This part joins a rover's wheel to its geared drive and closes the drive against water (IP65). Stations are in mm outwards from the end of the fixed drive housing, 108 across.
- Fixed bearing block inside: 102 across to station 5, 80 to 31, then 54 to 57.5. Six screw heads on its 102 flange reach station 9 and 101 across.
- Shaft seal, 80 x 100 x 10, runs on the block at stations 10 to 20.
- Output flange: 54 across, end face at 70.5; six M6 threads and a 4 dowel on a 40 circle; an O-ring on its rim at 66.
- Wheel: inner face at 52.5, disc 3 thick, bore 62; four M8 screws on a 76 circle. Between them, on the same circle, sit four M5 nuts, 6.2 high, on the inner face.
- From station 33 on, the rim leaves 97 across. Inboard of that its mouth flares, to an edge 122 across at station 23.7.
- Loads: 25 N m of drive torque; 1000 N sideways at the tyre, 130 below the axle.
- 120 a year.

Seal seat and flange seat must run true to each other, so the drum is turned from 6061 with both bored in one chucking. The wheel's side follows in soft jaws.

The drum starts 1.5 mm from the fixed housing at the same 108 mm diameter. Past station 23 it narrows to 90 mm and fits inside the rim. A closed 6 mm web lies on the output flange, held by six M6 screws and a dowel. The bore fits over the flange's rim, where the O-ring seals.

The wheel centres on a 61.8 mm pilot, 5 mm long. Its M8 holes are blind and end 2 mm short of the sealed room behind. Four pockets, 11 across and 8 deep, take the rim's nuts.

The thinnest ring lies between the wheel and the flange, 61 outside and 56 inside. The sideways load puts 130 N m on its 6460 mm³, so 20 MPa.

The part in build123d (millimetres):

```python
"""Hub. The axle is z, outwards; station 0, the end of the fixed housing, is at z = 57."""

import math
from collections import namedtuple
from build123d import *

PITCH = {3: 0.5, 4: 0.7, 5: 0.8, 6: 1, 8: 1.25, 12: 1.5, 16: 1.5}  # M12 and M16 are the fine threads of cable glands
CLEAR = {3: 3.4, 4: 4.5, 5: 5.5, 6: 6.6, 8: 9}
DRIVE_D = 108
HOUSING_END = 57
DRUM_GAP = 1.5
DOWEL_PLAY = 0.1
CAP_DOWEL = 4
BLOCK_FLANGE = 102
BLOCK_D = 80
NOSE_D = 54
SHAFT_FLANGE = 54
SHAFT_END = 127.5
HUB_PCD = 40
SEAL_FROM, SEAL_D, SEAL_W = 67, 100, 10
DRUM_END, BARREL_D, HUB_WEB, HUB_PILOT, HUB_PILOT_L, WHEEL_PCD = 80, 90, 92, 62, 5, 76
HUB_REGISTER = 118
HUB_END = 133.5
WHEEL_MID = 111
RIM_T = 1.52
RIM_BOLTS = (0, 90, 180, 270)
Z = Vector(0, 0, 1)
BASE = (Align.CENTER, Align.CENTER, Align.MIN)


def polar(r, degrees, *z):
    return (r * math.cos(math.radians(degrees)), r * math.sin(math.radians(degrees)), *z)


def circle_of(pcd, angles, z):
    return [polar(pcd / 2, a, z) for a in angles]


Drilled = namedtuple("Drilled", "at along d depth tap tap_depth sink flat ream", defaults=(0, 0, 0, False, 0))


def plain(at, along, d, depth, **more):
    return Drilled(Vector(at), Vector(along), d, depth, flat=True, **more)


def tapped(at, along, m, depth, blind=False):
    """A blind hole is drilled two pitches deeper than its thread, and ends in the drill's point."""
    core = round(m - PITCH[m] + 0.001, 1)
    return Drilled(Vector(at), Vector(along), core, depth + 2 * PITCH[m] * blind, m, depth, flat=not blind)


def drill(holes):
    kinds = {}
    for h in holes:
        kinds.setdefault(h._replace(at=None, along=None), []).append(Plane(h.at, z_dir=h.along))
    for h, mouths in kinds.items():
        with Locations(*mouths):
            Cylinder((h.tap or h.ream or h.d) / 2, h.tap_depth or h.depth, align=BASE, mode=Mode.SUBTRACT)
            if h.sink:
                Cone(h.sink / 2, 0, h.sink / 2, align=BASE, mode=Mode.SUBTRACT)
            if not h.flat:
                Cylinder(h.d / 2, h.depth, align=BASE, mode=Mode.SUBTRACT)
                with Locations((0, 0, h.depth)):
                    Cone(h.d / 2, 0, 0.3 * h.d, align=BASE, mode=Mode.SUBTRACT)


def chamfered(outline):
    """(diameter, z[, chamfer]) round a turned section, as (radius, z) with the chamfers cut."""
    corners, points = [Vector(p[0] / 2, p[1]) for p in outline], []
    for k, (p, given) in enumerate(zip(corners, outline)):
        ways = [(corners[n % len(corners)] - p).normalized() * given[2] for n in (k - 1, k + 1)] if len(given) > 2 else [Vector()]
        points += [((p + w).X, (p + w).Y) for w in ways]
    return points


def section_of(outline):
    with BuildSketch(Plane.XZ) as section:
        with BuildLine():
            Polyline(*chamfered(outline), close=True)
        make_face()
    return section.sketch


CORNERWISE = (45, 135, 225, 315)
SIXFOLD = (30, 90, 150, 210, 270, 330)
HUB_DOWEL_AT = polar(HUB_PCD / 2, 0)
HUB_FACE, SEAL_END = WHEEL_MID - RIM_T, SEAL_FROM + SEAL_W
HUB = [(BLOCK_FLANGE + 1, HOUSING_END + DRUM_GAP), (DRIVE_D, HOUSING_END + DRUM_GAP, 0.5), (DRIVE_D, DRUM_END, 1), (BARREL_D, DRUM_END), (BARREL_D, HUB_FACE, 0.5), (HUB_PILOT - 0.2, HUB_FACE),
       (HUB_PILOT - 0.2, HUB_FACE + HUB_PILOT_L), (HUB_PILOT - 1, HUB_FACE + HUB_PILOT_L + 2), (HUB_PILOT - 1, HUB_END, 2), (0, HUB_END), (0, SHAFT_END), (SHAFT_FLANGE, SHAFT_END),
       (SHAFT_FLANGE, HUB_REGISTER + 2), (NOSE_D + 2, HUB_REGISTER - 1), (NOSE_D + 2, HUB_WEB),
       (BLOCK_D + 2, HUB_WEB), (BLOCK_D + 2, SEAL_END), (SEAL_D, SEAL_END), (SEAL_D, SEAL_FROM - 0.5, 0.5), (BLOCK_FLANGE + 1, SEAL_FROM - 0.5)]
HUB_HOLES = ([tapped(p, -Z, 8, 11, blind=True) for p in circle_of(WHEEL_PCD, CORNERWISE, HUB_FACE)]  # blind, for the room behind them is sealed
             + [plain(p, -Z, CLEAR[6], HUB_END - SHAFT_END) for p in circle_of(HUB_PCD, SIXFOLD, HUB_END)] + [plain((*HUB_DOWEL_AT, HUB_END), -Z, CAP_DOWEL + DOWEL_PLAY, HUB_END - SHAFT_END)])
NUT_POCKETS = [plain(p, -Z, 11, 8) for p in circle_of(WHEEL_PCD, RIM_BOLTS, HUB_FACE)]
outline = HUB
holes = HUB_HOLES + NUT_POCKETS

with BuildPart() as piece:
    revolve(section_of(outline), Axis.Z)
    drill(holes)

result = piece.part
```
